We need the link between a robot's roll tube and its wrist. Datum is the rear face, on the roll axis.

At the rear, a steel flange of 130 mm enters 3 mm, with ten M6 clearance holes on a 114 circle. At 354 mm the wrist bolts on: four M6 threads at 55 sideways and 36 up or down, plus two 6 mm dowels at (−18, 39) and (18, −39).

A 28 mm drive tube runs along the axis. Its 25 × 37 × 7 bearing sits at 307 to 314, with a 37 mm seal at 299 to 305 behind it. Ahead, between 329 and 352, pinions on the axis, up to 44 mm across, drive wheels up to 51 mm across that turn 43 mm to either side. They run in oil; the space behind the seal stays dry. The rear pinion's hub, 36 mm across, reaches back to 316, the washers on the wheels' ends, 16 mm across, to 327.8, and the heads of their screws, 7.6 mm across, to 325.6.

Static bending at the rear is about 140 N m, peak twist 130 N m. It must be light and stand washdown. 300 a year.

The elbow has to lift this part, so it is A356, sand cast round one core, milled from both ends and from above and below, and painted.

Between the ends it is a chamfered tube, 90 × 86 mm at the rear and slightly smaller in front, with 7 mm walls. Bending gives about 140 N m / 46 cm³ = 3 MPa, so stiffness and castability set the wall, not strength.

The rear opens into a 145 mm bell with room for the 114 mm screw circle; an O-ring seals the steel flange. The core stops at 293 mm. The solid wall ahead of it carries the seal and bearing seats and parts dry from oily.

The front flares to 154 mm round a pocket 140 × 54 mm and 28 deep for the wheels. That leaves 6.4 mm of wall at the sides. The wrist's screws enter from behind, with their heads in four open notches, so the wrist comes off as a unit. This joint has no O-ring: anaerobic flange sealant on its faces keeps the oil in and the water out. Where the notches overlap the pocket, the wall is down to 3.5 mm for a short way. A plug underneath drains the pocket.

CAD program (CadQuery, mm):

```python
"""Forearm. x runs forward along the roll axis, y to the left and z up; the rear face, the brief's datum, lies at x = 301."""

import math
import cadquery as cq

STOCK = 3
LEAD = 0.5
MARK_WIDTH = 3.175
CORD = 2
SQUEEZED = 0.8
PLUG_PITCH = 1
SIDE_SHAFT = 43
SEAT_D = 37
SEAT = (616, 600)
FACE_RING_D = 100
TUBE_FLANGE_D = 130
TUBE_FLANGE_FACE = 304
TUBE_FLANGE_SCREWS = [(57 * math.cos(math.radians(a)), 57 * math.sin(math.radians(a))) for a in range(18, 378, 36)]
WRIST_DRAIN = (641, 0)
WRIST_DRAIN_FACE = -47
BELL_REAR, BELL_D, WRIST_SEAM, GEAR_FLOOR, FOREARM_WALL = 301, 145, 655, 627, 594
WRIST_FLANGE = (77, 71, 51, 13)  # it leaves 6 of wall round the gear pocket
FOREARM_ROWS = [
    (335, 45, 44, 43, 16),
    (585, 43, 42, 40, 14),
    (599, 48, 45, 42, 14),
    (609, 60, 53, 45, 14),
    (618, 74, 65, 49, 13),
    (GEAR_FLOOR - 3, *WRIST_FLANGE),
    (WRIST_SEAM + STOCK, *WRIST_FLANGE),
]
WRIST_DOWELS = [(-18, 39), (18, -39)]
NOTCH_FLOOR = 30.5
GEAR_POCKET_R, GEAR_POCKET_CORNER, SIDE_SHAFTS = 27, 25.5, [(-SIDE_SHAFT, 0), (SIDE_SHAFT, 0)]


def across(x):
    """A workplane across the roll axis."""
    return cq.Workplane("YZ", origin=(x, 0, 0))


def outline(workplane, corners, r=0):
    """A polygon whose corners are rounded by r, or by their own third number."""
    points = [cq.Vector(*c[:2]) for c in corners]
    bends = []
    for k, p in enumerate(points):
        before = (p - points[k - 1]).normalized()
        after = (points[(k + 1) % len(points)] - p).normalized()
        turn = before.getAngle(after)
        back = (corners[k][2] if len(corners[k]) > 2 else r) * math.tan(turn / 2)
        if back:
            middle = p + (after - before).normalized() * (back * math.tan(turn / 4))
            bends.append([p - before * back, middle, p + after * back])
        else:
            bends.append([p])
    drawn = workplane.moveTo(bends[0][0].x, bends[0][0].y)
    for k, bend in enumerate(bends):
        if k:
            drawn = drawn.lineTo(bend[0].x, bend[0].y)
        if len(bend) > 1:
            drawn = drawn.threePointArc((bend[1].x, bend[1].y), (bend[2].x, bend[2].y))
    return drawn.close()


def inset(corners, by):
    """The polygon with every side moved inward."""
    points = [cq.Vector(*c[:2]) for c in corners]
    up = cq.Vector(0, 0, 1)
    moved = []
    for k, p in enumerate(points):
        m = up.cross(p - points[k - 1]).normalized()
        n = up.cross(points[(k + 1) % len(points)] - p).normalized()
        q = p + (m + n) * (by / (1 + m.dot(n)))
        moved.append((q.x, q.y, *corners[k][2:]))
    return moved


def lofted(rows, r):
    wires = [outline(across(x), corners, r).val() for x, corners in rows]
    return cq.Workplane(obj=cq.Solid.makeLoft(wires, True))


def turned(plane, profile, spots=((0, 0),)):
    """Revolves a closed profile of (diameter, level) about each spot."""
    ring = (
        outline(cq.Workplane("XZ"), [(p[0] / 2, *p[1:]) for p in profile])
        .revolve(360, (0, 0, 0), (0, 1, 0))
        .rotate((0, 0, 0), (0, 0, 1), 37)
        .val()
    )
    return cq.Workplane(plane).pushPoints(list(spots)).eachpoint(lambda place: ring.moved(place), True)


def bore(mouth, end, d):
    """A bore along x with a lead at its mouth."""
    lead = math.copysign(LEAD, end - mouth)
    return turned("YZ", [(0, mouth), (d + 2 * LEAD, mouth), (d, mouth + lead), (d, end), (0, end)])


def tap(plane, mouth, end, d, pitch, spots):
    core, below = d - pitch, end + 2 * pitch
    return turned(plane, [(0, mouth), (d, mouth), (d, end), (core, end), (core, below), (0, below + 0.3 * core)], spots)


def tube_section(row):
    _, middle, half, high, corner = row
    side = [(half - corner, -high), (half, corner - high), (middle, 0, 0), (half, high - corner), (half - corner, high)]
    return side + [(-y, *rest) for y, *rest in side[::-1]]


# Forearm body
part = turned("YZ", [(0, BELL_REAR - STOCK), (BELL_D, BELL_REAR - STOCK), (BELL_D - 7, 345, 26), (74, 372, 20), (60, 395), (0, 395)])
part = part.union(lofted([(row[0], tube_section(row)) for row in FOREARM_ROWS], 10))

# Cast boss, 16 across at its free end
start, end = -66, -BELL_D / 2 - 2
part = part.union(turned("XY", [(0, start), (16 + (start - end) / 6, start), (16, end, 3), (0, end)], [(BELL_REAR + 24, 0)]))

# Forearm room
room = turned("YZ", [(0, BELL_REAR - STOCK), (98, BELL_REAR - STOCK), (98, 328, 3), (122, 332, 3), (118, 343, 6), (60, 366), (0, 366)])
room_rows = (FOREARM_ROWS[0], (FOREARM_WALL, *FOREARM_ROWS[1][1:]))
room = room.union(lofted([(row[0], inset(tube_section(row), 7)) for row in room_rows], 6))
part = part.cut(room)

# End faces
part = part.cut(across(BELL_REAR - 10).rect(200, 200).extrude(10))
part = part.cut(across(WRIST_SEAM).rect(200, 200).extrude(10))

# Gear pocket
part = part.cut(
    across(GEAR_FLOOR)
    .rect(2 * (SIDE_SHAFT + GEAR_POCKET_R), 2 * GEAR_POCKET_R)
    .extrude(WRIST_SEAM - GEAR_FLOOR)
    .edges("|X")
    .fillet(GEAR_POCKET_CORNER)
)

# Head notches
notches = (
    cq.Workplane("XY", origin=(0, 0, NOTCH_FLOOR))
    .pushPoints([(611.5, -62), (611.5, 62)])
    .rect(43, 32)
    .extrude(60 - NOTCH_FLOOR)
    .edges("|Z")
    .fillet(3.5)
)
part = part.cut(notches).cut(notches.mirror("XY"))

# Tube pilot, the recess in which its flange squeezes an O-ring by a fifth, and tube screws
part = part.cut(bore(BELL_REAR, TUBE_FLANGE_FACE, TUBE_FLANGE_D))
part = part.cut(across(TUBE_FLANGE_FACE).circle((FACE_RING_D + 2.6 * CORD) / 2).extrude(SQUEEZED * CORD))
part = part.cut(tap("YZ", TUBE_FLANGE_FACE, TUBE_FLANGE_FACE + 17, 6, 1, TUBE_FLANGE_SCREWS))

# Room for the pinion's hub, drive tube passage, seat for seal and floating bearing
part = part.cut(across(GEAR_FLOOR).circle(20).extrude(SEAT[0] - GEAR_FLOOR))
part = part.cut(across(SEAT[0]).circle(15.5).extrude(FOREARM_WALL - 3 - SEAT[0]))
part = part.cut(bore(*SEAT, SEAT_D))

# Wrist screws and dowels
part = part.cut(across(WRIST_SEAM).rect(110, 72, forConstruction=True).vertices().circle(3.3).extrude(-22))
part = part.cut(across(WRIST_SEAM).pushPoints(WRIST_DOWELS).circle(3).extrude(-9))

# Zero mark: one of the two notches that line up when an axis stands at zero
part = part.cut(across(BELL_REAR).center(0, -BELL_D / 2 - 2).slot2D(6 + MARK_WIDTH, MARK_WIDTH, 90).extrude(8))

# Room for the end screws
part = part.cut(across(GEAR_FLOOR).pushPoints(SIDE_SHAFTS).circle(5.5).extrude(-2))

# Spot face, thread and way for a plug M10 x 1
part = part.cut(cq.Workplane("XY", origin=(*WRIST_DRAIN, -52)).circle(8.5).extrude(WRIST_DRAIN_FACE + 52))
part = part.cut(tap("XY", WRIST_DRAIN_FACE, WRIST_DRAIN_FACE + 10, 10, PLUG_PITCH, [WRIST_DRAIN]))
part = part.cut(cq.Workplane("XY", origin=(*WRIST_DRAIN, WRIST_DRAIN_FACE + 10)).circle(2.5).extrude(-GEAR_POCKET_R - WRIST_DRAIN_FACE - 10))

result = part
```
